Where a metal cooling tube enters a plastic pump housing, an O-ring seals it. Your part keeps that ring in its seat and must come out again so that the ring can be renewed.

Take the housing's flat rear face as datum. The port behind it has an M10 x 1 thread to 4 mm depth, then a cone that narrows from 8.5 to 7.5 mm at 5 mm depth, then a bore of 7.5 mm. The O-ring, 4.8 x 1.5 mm, lies between 5 and 7 mm and is squeezed between tube and bore, so it needs no axial pressure. The tube is 5 mm across, runs through on the axis, and is already fixed in the motor when the housing is pushed over it. It may arrive slightly off centre.

Water pressure is 1.7 bar. The surroundings are seawater or damp air at up to 45 C. Each pump takes two, which makes 40,000 a year.

At 1.7 bar the ring pushes back with only 0.17 x π/4 x (7.5² - 5²) = 4.2 N. A moulded polypropylene screw holds that easily and does not corrode in seawater.

The M10 x 1 thread is 3.8 mm long, so it does not bottom in the 4 mm port. The head meets the housing's face first. Beyond the thread a nose of 7.4 mm diameter reaches to 5 mm, exactly where the ring's seat begins. It shuts the ring in without crushing it.

The bore is 5.3 mm, 0.15 mm clear round the tube. At the outer end it opens in a cone to 7.3 mm, which catches a tube that arrives off centre.

The head is 15 mm across and 3 mm thick, with two flats 13 mm apart for a spanner. Its outer rim is rounded by 1 mm.

The model, in CadQuery:

```python
"""Tube gland."""

from math import radians, tan
import cadquery as cq

DRAFT = 0.6
PLAY = 0.1
GLAND_D, GLAND_T = 15, 3
GLAND_AF, GLAND_THREAD, GLAND_L, GLAND_NOSE, ENTRY = 13, 10, 4, 1, 1  # M10 x 1; a cone leads the tube in
TUBE_SEAL_D = 7.5
TUBE_D = 5


def lean(depth, angle=DRAFT):
    """How far a drafted wall leans over its depth."""
    return depth * tan(radians(angle))


bore_r, nose_r, shoulder, tip = TUBE_D / 2 + 1.5 * PLAY, (TUBE_SEAL_D - PLAY) / 2, GLAND_L - 2 * PLAY, GLAND_L + GLAND_NOSE
gland = (
    cq.Workplane("XZ")
    .moveTo(bore_r + ENTRY, -GLAND_T)
    .lineTo(GLAND_D / 2 - 1, -GLAND_T)
    .tangentArcPoint((1, 1))  # rounded rim
    .lineTo(GLAND_D / 2, 0)
    .lineTo(GLAND_THREAD / 2, 0)
    .lineTo(GLAND_THREAD / 2, shoulder)
    .lineTo(nose_r, shoulder)
    .lineTo(nose_r, tip)
    .lineTo(bore_r, tip)
    .lineTo(bore_r + lean(tip + ENTRY), -ENTRY)
    .close()
    .revolve(360, (0, 0, 0), (0, 1, 0))
    .intersect(cq.Workplane("XY").box(GLAND_AF, 2 * GLAND_D, 2 * GLAND_D))  # spanner flats
)

result = gland
```
